Design the front pivot of a binocular hinge, which is also the tripod socket. Distances run outward along the hinge axis from the inner face of the fixed knuckle; mm.

- Fixed knuckle, plastic, 0 to 4.7, tapped M12 x 0.75.
- Turning knuckle, 5.3 to 10.2, reamed 14.00. Play here tilts one picture against the other, so keep it to 0.03.
- Outside it, a 0.6 washer and two nested springs, together 166 N, need a seat at 12.4.
- A focusing wheel with a 10.55 bore runs on the inner end and needs support from 0 to −3.7.
- An 8 mm stop washer and a 5.6 mm screw head come in from the wheel side, the head as far as 2.4.
- A plastic collar snaps over an 18 mm head, with its catch at 13.7.
- Two cover tethers with 10.6 holes sit from 15.9 to 18.9. The front hinge cap, on a 1/4-20 stud 8 mm long, screws into the tripod thread and seats on the pivot's end at 18.9.
- Tripod screw: 1/4-20 UNC, 10 mm of thread, carrying 0.64 kg.
- It is tightened from outside, and its M12 thread is locked with epoxy, as undoing a tripod screw or the cap could unscrew it. 100,000 a year.

Everything here is round and shares one axis, so it is a lathe part. I choose free-cutting brass, which runs well against greased plastic and takes a clean tripod thread.

The journal is 13.97 mm, giving the 0.03 mm of play. It ends in a shoulder that seats on the fixed knuckle, so tightening cannot squeeze the turning one. A 1.3 mm relief lets the M12 thread finish before that shoulder. The inner end is a 10.4 mm spigot for the wheel.

From the wheel side the bore is 9 mm, which clears the stop washer by 0.5 mm all round. The tripod thread takes the remaining 14.2 mm. The thinnest loaded ring, between the relief and the 9 mm bore, is 28 mm², so the springs' 166 N gives 6 MPa. Tightening pulls on this ring too, but the plastic thread strips at about 2 kN, which is 71 MPa in the ring and still below the brass's yield.

The head is undercut to 17 mm for the collar's catch and has two 1.6 mm holes for a pin spanner. A 10.4 mm neck beyond it carries the tethers.

CAD program (FreeCAD, mm):

```python
"""Front bush. Z runs outward along the hinge axis; the brief's zero, the fixed knuckle's inner face, is at z = 16 (ARM_IN)."""

import FreeCAD as App
import Part
from FreeCAD import Vector

ARM_IN, ARM_OUT, ARM_SPLIT = 16, 26.2, 21
TETHER_T = 1.5
JOURNAL_D = 14
BUSH_THREAD = 12
BUSH_NECK = 10.8
BUSH_RELIEF = 1.3
JOURNAL_FIT = JOURNAL_D - 0.03  # a close greased fit in the reamed knuckles keeps the two halves parallel
SPIGOT_D = 10.4
SPIGOT_END = 12.3
WASHER_T = 0.6
WAVE_T = 0.6
WAVE_GAP = 1
BUSH_SEAT, BUSH_HEAD = ARM_SPLIT - WASHER_T / 2, ARM_OUT + WASHER_T + WAVE_GAP + WAVE_T
HEAD_D, HEAD_NECK_D, HEAD_TOP, SPANNER_D, SPANNER_R, SPANNER_DEPTH = 18, 17, BUSH_HEAD + 2.3, 1.6, 7.1, 1.4
COLLAR_FLOOR = 1.2
FRONT_COLLAR = HEAD_TOP + COLLAR_FLOOR
NECK_END = FRONT_COLLAR + 2 * TETHER_T  # the front hinge cap seats on the bush, and only touches the tethers' eyes
TRIPOD_D = 6.35
STOP_BORE = 9


def turned(*outline):
    """A solid of revolution about Z from (diameter, z) corners."""
    points = [Vector(d / 2, 0, z) for d, z in outline]
    profile = Part.Face(Part.makePolygon(points + points[:1]))
    return profile.revolve(Vector(0, 0, 0), Vector(0, 0, 1), 360)


BUSH = ((SPIGOT_D - 0.6, SPIGOT_END), (SPIGOT_D, SPIGOT_END + 0.3), (SPIGOT_D, ARM_IN + 0.1), (BUSH_THREAD - 1, ARM_IN + 0.1), (BUSH_THREAD, ARM_IN + 0.6),
        (BUSH_THREAD, BUSH_SEAT - BUSH_RELIEF), (BUSH_NECK, BUSH_SEAT - BUSH_RELIEF), (BUSH_NECK, BUSH_SEAT),
        (JOURNAL_FIT, BUSH_SEAT), (JOURNAL_FIT, BUSH_HEAD), (HEAD_NECK_D, BUSH_HEAD), (HEAD_NECK_D, BUSH_HEAD + 1.3),
        (HEAD_D, BUSH_HEAD + 1.3), (HEAD_D, HEAD_TOP - 0.5), (HEAD_D - 0.6, HEAD_TOP))
FRONT_NECK = (SPIGOT_D, HEAD_TOP), (SPIGOT_D, NECK_END - 0.3), (SPIGOT_D - 0.6, NECK_END)


def bush(*neck_and_bore):
    spanner_holes = [
        Part.makeCylinder(SPANNER_D / 2, SPANNER_DEPTH, Vector(x, 0, HEAD_TOP - SPANNER_DEPTH))
        for x in (SPANNER_R, -SPANNER_R)
    ]
    return turned(*BUSH, *neck_and_bore).cut(spanner_holes)


result = bush(*FRONT_NECK, (TRIPOD_D, NECK_END), (TRIPOD_D, BUSH_SEAT), (STOP_BORE, BUSH_SEAT - 0.6), (STOP_BORE, SPIGOT_END))
Part.show(result)
```
